- Covers the display of a hand-held torque tool and keeps oil and dust out.
- Datum: the centre of the flat recess floor in which it lies; the floor is 37 × 24.7 mm.
- View opening in the housing: 32 × 14 mm, centred. The window is stuck to the ledge round it.
- The display's glass lies 2.4 mm below the floor, and the ledge needs at least 1 mm of that.
- The window may not stand above the floor.
- Wiped with oily rags and pressed by thumbs, 0 to 40 °C.
- 30,000 a year.

Clear acrylic suits a window that gets wiped, as it scratches less than polycarbonate, and it moulds cheaply at this volume.

The plate is 36 × 22 mm. That gives the adhesive a border 2 mm wide at the ends and 4 mm along the sides, and still leaves a rim of housing round it on the recess floor. Its seat in the housing is 1.2 mm deep, which leaves 1.2 mm for the ledge beneath. A window as thick as that leaves nothing for the adhesive: on 0.1 mm tape it stands 0.1 mm above the floor. So this one is 1 mm thick, and lies 0.1 mm below the floor.

Thickness is even throughout, so it cools without sink marks in the view. Corners have a 1 mm radius, and the edges have 1 degree of draft to leave the mould.

CAD program (FreeCAD, mm):

```python
"""Window, centred on the datum in X and Y; Z = 0 is its glued underside, not the recess floor."""

import math

import FreeCAD as App
import Part
from FreeCAD import Vector

DRAFT = 1
WINDOW_L, WINDOW_W, WINDOW_T, WINDOW_R = 36, 22, 1, 1  # the seat is 1.2 deep, to take 0.1 of tape too

inset = WINDOW_T * math.tan(math.radians(DRAFT))
x, y = WINDOW_L / 2, WINDOW_W / 2
cx, cy = x - WINDOW_R, y - WINDOW_R  # corner centres

# Two drafted bars, crossed
bar_x = Part.Face(Part.makePolygon([
    Vector(-x, -cy, 0),
    Vector(x, -cy, 0),
    Vector(x - inset, -cy, WINDOW_T),
    Vector(-x + inset, -cy, WINDOW_T),
    Vector(-x, -cy, 0),
])).extrude(Vector(0, 2 * cy, 0))

bar_y = Part.Face(Part.makePolygon([
    Vector(-cx, -y, 0),
    Vector(-cx, y, 0),
    Vector(-cx, y - inset, WINDOW_T),
    Vector(-cx, -y + inset, WINDOW_T),
    Vector(-cx, -y, 0),
])).extrude(Vector(2 * cx, 0, 0))

# A quarter cone in each corner
corners = []
for px, py, angle in [(cx, cy, 0), (-cx, cy, 90), (-cx, -cy, 180), (cx, -cy, 270)]:
    corner = Part.makeCone(WINDOW_R, WINDOW_R - inset, WINDOW_T, Vector(0, 0, 0), Vector(0, 0, 1), 90)
    corner.Placement = App.Placement(Vector(px, py, 0), App.Rotation(Vector(0, 0, 1), angle))
    corners.append(corner)

window = bar_x.multiFuse([bar_y] + corners).removeSplitter()

result = window
Part.show(result)
```
